A small robot stands on a wet steel deck, and this is the visible column round its waist drive. Heights are from the deck: a foot plate 105.8 mm across lies at 0 to 8 mm, and a shelf of the same diameter, which carries the drive, at 83 to 91 mm. Above the shelf a cap enters the column with a 105.4 mm spigot; its O-ring, of 2.5 mm cord on a 102 mm groove floor, sits at 98 mm and needs a 106 mm bore. The cap's brim, 110 mm across, starts at 103 mm. Foot and shelf must stay parallel and at their spacing. Staff may push the robot's head with 200 N, 305 mm above the deck. 300 a year.

The push gives 200 × 0.305 = 61 N m. Even with a 2 mm wall, a 110 mm tube has a section modulus of 18,000 mm³ and sees 3.4 MPa, so location and sealing set the shape.

I start from stainless tube with a 3 mm wall and bore both ends to 106 mm. This leaves a shoulder at 8 mm for the foot and one at 83 mm for the shelf. Both plates stop there and are then welded, so the shoulders set their spacing.

The upper bore is also the O-ring's seat. On its groove, before it is squeezed, the ring measures 107 mm, so the mouth opens to 107.4 mm with a lead-in of about 20° that doesn't cut it.

The tube starts 1 mm above the deck and ends 0.2 mm under the brim, so the foot and the shelf carry the load, not its edges. It is polished after welding.

The part in FreeCAD (millimetres):

```python
"""Pedestal tube. Bored from both ends: foot and shelf each stop on a shoulder, and the O-ring has a lead-in of 20 degrees.
The deck lies at z = 900, so take 900 off for heights from the deck."""

import FreeCAD as App
import Part
from FreeCAD import Vector

DECK_Z = 900
PEDESTAL_D = 110
PEDESTAL_T = 2
PEDESTAL_TOP = 1006
FOOT_T = 8
WAIST_Z = 978
MOUNT_T = 6
REDUCER_FLANGE = 7


def turned(*profile):
    """Revolves the corners (radius, z) about z."""
    corners = [Vector(x, 0, z) for x, z in profile]
    face = Part.Face(Part.makePolygon(corners + corners[:1]))
    return face.revolve(Vector(0, 0, 0), Vector(0, 0, 1), 360)


SHELF_TOP = WAIST_Z + REDUCER_FLANGE + MOUNT_T
PEDESTAL_BORE, PEDESTAL_Z = PEDESTAL_D - 2 * PEDESTAL_T, (DECK_Z + 1, PEDESTAL_TOP - 3.2)
SHELF_T, PEDESTAL_STOCK = 8, 3

(low, top), r, seat, foot, shelf = PEDESTAL_Z, PEDESTAL_D / 2, PEDESTAL_BORE / 2, DECK_Z + FOOT_T, SHELF_TOP - SHELF_T
tube = turned((r, low), (r, top), (seat + 0.7, top), (seat, top - 2), (seat, shelf), (r - PEDESTAL_STOCK, shelf), (r - PEDESTAL_STOCK, foot), (seat, foot), (seat, low + 0.5), (seat + 0.5, low))

result = tube
Part.show(result)
```
